- Holds an encoder's code disc on the rear end of a motor shaft.
- Datum: the shaft's end shoulder; distances run rearward.
- Shaft: stub 9.99 mm across and 5.5 long, with an M4 thread in its end. A 2 mm pin stands 2 mm out of the shoulder, 8 mm off the axis, and fixes the angle.
- M4 × 12 cap screw, head 7 mm across, of non-magnetic stainless steel A4-70 with a locking patch; a plain steel one would lead stray flux to the turn magnet.
- Glass disc: 38 outside, 12 bore, 1 thick, glued on. Its track has to be centred to 0.005 mm under a microscope before the glue sets.
- Ring magnet: 18 × 12 × 1, glued to the disc, for counting turns; nothing nearby may disturb its field.
- Sensor faces at 12 mm read the disc across 1.5 mm.
- 3000 rpm, about 90 °C; 6,000 a year.

Sensors at 12 mm, less the gap and the glass, put the disc's seat 9.5 mm behind the shoulder. The part is small, round and precise, so I turn it from bar and finish the seat with the hub held true in a collet. Aluminium 6061 is non-magnetic and leaves the turn magnet's field alone.

The bore is 10 mm, only 0.01 mm over the stub, and 6 mm deep, so the hub lands on the shoulder before the stub bottoms. A nose of 11.9 mm carries the disc loosely: 0.05 mm a side is the room for centring it before the glue cures. The nose stands 1.8 mm up, through the glass and most of the magnet, so the screw's head presses on aluminium and never on glass.

An outside of 22 mm gives the glue a broad ring, and leaves nearly 2 mm of wall on both sides of the pin's 2.1 mm hole.

CAD program (CadQuery, mm):

```python
"""Encoder hub."""

import cadquery as cq

LEAD_IN = 0.5
CLEAR = {3: 3.4, 4: 4.5, 5: 5.5, 6: 6.6}  # clearance holes, by thread
FRAME_REAR_Z = -147
PLATE_T, PAD_H = 7, 6.5
STUB_D = 10
STUB_L = 5.5
HUB_PIN_D, HUB_PIN_L, HUB_PIN_DEEP, HUB_PIN_R = 2, 6, 4, 8
CODE_DISC_T = 1
CODE_DISC_BORE = 12
CENTRING_PLAY = 0.1  # room to centre the disc's track on the hub's bore, to 0.005 under a microscope, before its glue is cured
ENCODER_HUB_D, ENCODER_NOSE_L, SENSOR_GAP = 22, 1.8, 1.5
HOLDER_H = 14
SENSOR = (5, 5, 1)
REAR_FACE_Z = FRAME_REAR_Z - PLATE_T
PAD_Z = REAR_FACE_Z - PAD_H
STUB_Z = PAD_Z - 1
ENCODER_BOARD_Z = PAD_Z - HOLDER_H
ENCODER_HUB_L = STUB_Z - ENCODER_BOARD_Z - SENSOR[2] - SENSOR_GAP - CODE_DISC_T
HUB_PIN_AT = (0, HUB_PIN_R)  # in line with the keys, so that the encoder's zero keeps its place to the poles


def revolved(points):
    """A solid from a half section through points (radius, z), revolved about z."""
    return cq.Workplane("XZ").polyline(points).close().revolve(360, (0, 0), (0, 1))


def drilled(d, depth):
    """A blind hole up from z = 0, with the drill's tip."""
    return revolved([(0, 0), (d / 2, 0), (d / 2, depth), (0, depth + 0.18 * d)])


ENCODER_NOSE_R, HUB_PIN_HOLE, HUB_PIN_HOLE_DEEP = (CODE_DISC_BORE - CENTRING_PLAY) / 2, HUB_PIN_D + 0.1, HUB_PIN_L - HUB_PIN_DEEP + 1
ENCODER_HUB_OUTSIDE = [(ENCODER_NOSE_R - 0.3, ENCODER_HUB_L + ENCODER_NOSE_L), (ENCODER_NOSE_R, ENCODER_HUB_L + ENCODER_NOSE_L - 0.3),
                       (ENCODER_NOSE_R, ENCODER_HUB_L), (ENCODER_HUB_D / 2, ENCODER_HUB_L), (ENCODER_HUB_D / 2, 0)]
ENCODER_HUB_BORE = [(STUB_D / 2 + LEAD_IN, 0), (STUB_D / 2, LEAD_IN), (STUB_D / 2, STUB_L + 0.5), (CLEAR[4] / 2, STUB_L + 0.5),
                    (CLEAR[4] / 2, ENCODER_HUB_L + ENCODER_NOSE_L)]

hub = revolved([*ENCODER_HUB_OUTSIDE, *ENCODER_HUB_BORE])
hub = hub.cut(drilled(HUB_PIN_HOLE, HUB_PIN_HOLE_DEEP).translate((*HUB_PIN_AT, 0)))

result = hub
```
